Two quartz heaters keep an enrober's belt and trough warm. Each hangs under an arm that the operator tilts. This part joins arm and reflector, once near each end of the reflector.
- Arm: stainless bar, 15 mm square, along the middle of the reflector's flat roof.
- Reflector: aluminium sheet 1.5 mm thick, 238 mm long, 61.5 mm wide outside at the roof and 101 mm at the mouth, with folded edges.
- The roof has four 3.4 mm holes at each end, 26 mm apart across and 14 mm along, centred 16 mm from the end. Under them lies a 2 mm steel flange tapped M3.
- M3 button-head screws, 6 mm long with 5.7 mm heads, are fitted from above, beside the arm.
- The heater weighs under 1 kg, shared by two of these parts.
- The reflector may reach 150 °C.
- Four per machine, 160 a year.

Steel and aluminium can't be TIG welded together, so the arm needs a piece that is welded to it and screwed to the reflector. This is a flat plate of 2 mm stainless 304, laser cut to 58 × 30 mm.

Across the roof it ends 1.75 mm inside the reflector's flanks, so no corner sticks out. Its four holes repeat the roof's pattern. Being 26 mm apart, they keep the screw heads 2.6 mm from the arm, which leaves room for a small weld.

The screw length settles the thickness. Strap, roof and tapped flange make 2 + 1.5 + 2 = 5.5 mm, so a 6 mm screw uses the whole thread and stands out only 0.5 mm.

The holes are 3.4 mm for M3. Between the two straps, 206 mm apart, the aluminium grows about 0.2 mm more than steel when both warm by 130 K, and that play takes it up.

The part in CadQuery (millimetres):

```python
"""Heater strap."""

import cadquery as cq

SHEET = 2
CLEAR = {3: 3.4, 4: 4.5, 5: 5.5, 6: 6.6, 8: 9, 10: 11}
REFLECTOR_SIDE_X = 30
STRAP_W, STRAP_HOLES = 30, [(x, z) for z in (-7, 7) for x in (-13, 13)]

half = REFLECTOR_SIDE_X - 1
strap = (
    cq.Workplane("XY")
    .rect(2 * half, STRAP_W)
    .extrude(SHEET)
    .edges("|Z")
    .fillet(2)
    .faces(">Z")
    .workplane(origin=(0, 0, SHEET))
    .pushPoints(STRAP_HOLES)
    .hole(CLEAR[3])
)

result = strap
```
